We need 200 wheels a year for the joint of a small powered finger. The wheel runs on a hardened, polished steel worm: one start, right hand, module 0.5, pressure angle 20 degrees, 7 mm pitch, 8 mm outside and 5.8 mm root diameter. The worm's axis crosses the wheel's at a right angle, 8.5 mm away, and the ratio is 20:1.

The wheel is pressed on a hexagon 5.215 mm across flats and 3 mm long. A ball bearing stands against each end of the hexagon; the bore of its fixed outer ring is about 7.2 mm. The housing leaves a room 11.5 mm in diameter and 3.6 mm wide. Torque is 0.6 N m rated and 1.0 N m at peak, greased.

Phosphor bronze runs well against hardened steel, and at the peak the teeth take 1.0 / 0.005 = 200 N. To spread that load, the wheel is plunge-hobbed with a hob of the worm's own pitch diameter and lead, but 8.25 mm outside, so that the worm's crests clear the tooth roots by 0.125 mm. The teeth then wrap round the worm and touch along a line instead of at a point. When one tooth carries the peak alone, the worm bears on it near the pitch line, 0.43 mm above a root 0.84 mm thick and 2.8 mm wide, which bends at 6 × 200 × 0.43 / (2.8 × 0.84²) = 260 MPa. Cast phosphor bronze yields well below that, so the wheel is cut from hard-drawn bar, which yields at about 400 MPa.

Twenty teeth of module 0.5 give a 10 mm pitch diameter. The throat has a 3 mm radius about the worm's axis, which clears the worm's root by 0.1 mm, and the outside is 11.2 mm. The teeth are 0.02 mm thinner than half the pitch, for backlash.

The hexagon is broached to 5.2 mm, and 1.4 mm of bronze remains between its corners and the tooth roots. The wheel is 3 mm wide at a 6.8 mm hub and 2.8 mm at the rim, so only the hub meets the bearings and it clears their fixed outer rings.

The part in CadQuery (millimetres):

```python
"""Worm wheel."""

from math import acos, atan, cos, degrees, hypot, pi, radians, sin, sqrt, tan
import cadquery as cq

GAP = 0.1  # half of it carries the tooth outlines past the blank
EDGE = 0.15
PRESSURE_ANGLE = 20
WORM_MODULE = 0.5
WORM_PITCH_D = 7
WHEEL_TEETH = 20
WHEEL_PITCH_R = WORM_MODULE * WHEEL_TEETH / 2
WHEEL_BACKLASH = 0.02
WHEEL_D, WHEEL_FACE_D = 11.2, 9.4
WHEEL_W, WHEEL_RIM_W, WHEEL_TIP_W = 3, 2.8, 1.8
WHEEL_HUB_D = 6.8
HEXAGON = 5.2
CENTRES = WHEEL_PITCH_R + WORM_PITCH_D / 2
THROAT_R = WORM_PITCH_D / 2 - WORM_MODULE
WHEEL_SECTIONS = 5


def polar(r, angle):
    return (r * cos(radians(angle)), r * sin(radians(angle)))


def flank(module, teeth, r, shift=0, backlash=0):
    """Half the angle that an involute tooth spans at radius r."""
    involute = lambda a: tan(a) - a
    alpha = radians(PRESSURE_ANGLE)
    base_r = module * teeth / 2 * cos(alpha)
    return degrees((pi / 2 + 2 * shift * tan(alpha) - backlash / module) / teeth + involute(alpha) - involute(acos(min(1, base_r / r))))


def toothed(plane, module, teeth, root_r, tip_r, shift=0, backlash=0, start=0, rounding=0.4):
    """The outline of a gear with a tooth at the angle start; the roots are rounded over a part of the module."""
    foot_r = root_r + rounding * module
    mid_r = (foot_r + tip_r) / 2
    foot, mid, tip = [flank(module, teeth, r, shift, backlash) for r in (foot_r, mid_r, tip_r)]
    step = 360 / teeth
    gear = plane.moveTo(*polar(foot_r, start - foot))
    for k in range(teeth):
        at = start + k * step
        gear = (
            gear.threePointArc(polar(mid_r, at - mid), polar(tip_r, at - tip))
            .threePointArc(polar(tip_r, at), polar(tip_r, at + tip))
            .threePointArc(polar(mid_r, at + mid), polar(foot_r, at + foot))
            .threePointArc(polar(root_r, at + step / 2), polar(foot_r, at + step - foot))
        )
    return gear.close().val()


def wheel_profile():
    """The upper half of the wheel's blank as (radius, height), from the hub to where the throat begins."""
    throat = sqrt(THROAT_R ** 2 - (CENTRES - WHEEL_D / 2) ** 2)
    return [(WHEEL_HUB_D / 2, WHEEL_W / 2), (WHEEL_HUB_D / 2 + (WHEEL_W - WHEEL_RIM_W) / 2, WHEEL_RIM_W / 2), (WHEEL_FACE_D / 2, WHEEL_RIM_W / 2), (WHEEL_D / 2, WHEEL_TIP_W / 2), (WHEEL_D / 2, throat)]


def throat_shift(z):
    """How far the worm stands back from the wheel at a height z off its middle, in modules."""
    return (hypot(WORM_PITCH_D / 2, z) - WORM_PITCH_D / 2) / WORM_MODULE


def wheel_teeth():
    """Plunge-hobbed teeth: they follow the worm's lead and wrap round it, so that each flank touches along a line."""
    sections = []
    for k in range(WHEEL_SECTIONS):
        z = WHEEL_W * (k / (WHEEL_SECTIONS - 1) - 0.5)
        shift, twist = throat_shift(z), degrees(atan(2 * z / WORM_PITCH_D) / WHEEL_TEETH)
        plane = cq.Workplane("XY", origin=(0, 0, z))
        sections.append(toothed(plane, WORM_MODULE, WHEEL_TEETH, WHEEL_PITCH_R + (shift - 1.25) * WORM_MODULE, WHEEL_D / 2 + GAP / 2, shift, WHEEL_BACKLASH, start=twist))
    return cq.Workplane(obj=cq.Solid.makeLoft(sections))


upper = wheel_profile()
lower = [(r, -z) for r, z in upper]
teeth = wheel_teeth()
hexagon = cq.Workplane("XY").polygon(6, HEXAGON / cos(pi / 6)).extrude(WHEEL_W, both=True)
bevel = cq.Workplane(
    obj=cq.Solid.makeCone(
        HEXAGON / 2 + EDGE, HEXAGON / 2 - EDGE, 2 * EDGE,
        pnt=cq.Vector(0, 0, WHEEL_W / 2), dir=cq.Vector(0, 0, -1),
    )
)
wheel = (
    cq.Workplane("XZ")
    .polyline([*lower[::-1], (0, -WHEEL_W / 2), (0, WHEEL_W / 2), *upper])
    .threePointArc((CENTRES - THROAT_R, 0), lower[-1])
    .close()
    .revolve(360, (0, 0, 0), (0, 1, 0))
    .intersect(teeth)
    .cut(hexagon)
    .cut(bevel)
    .cut(bevel.mirror("XY"))
)

result = wheel
```
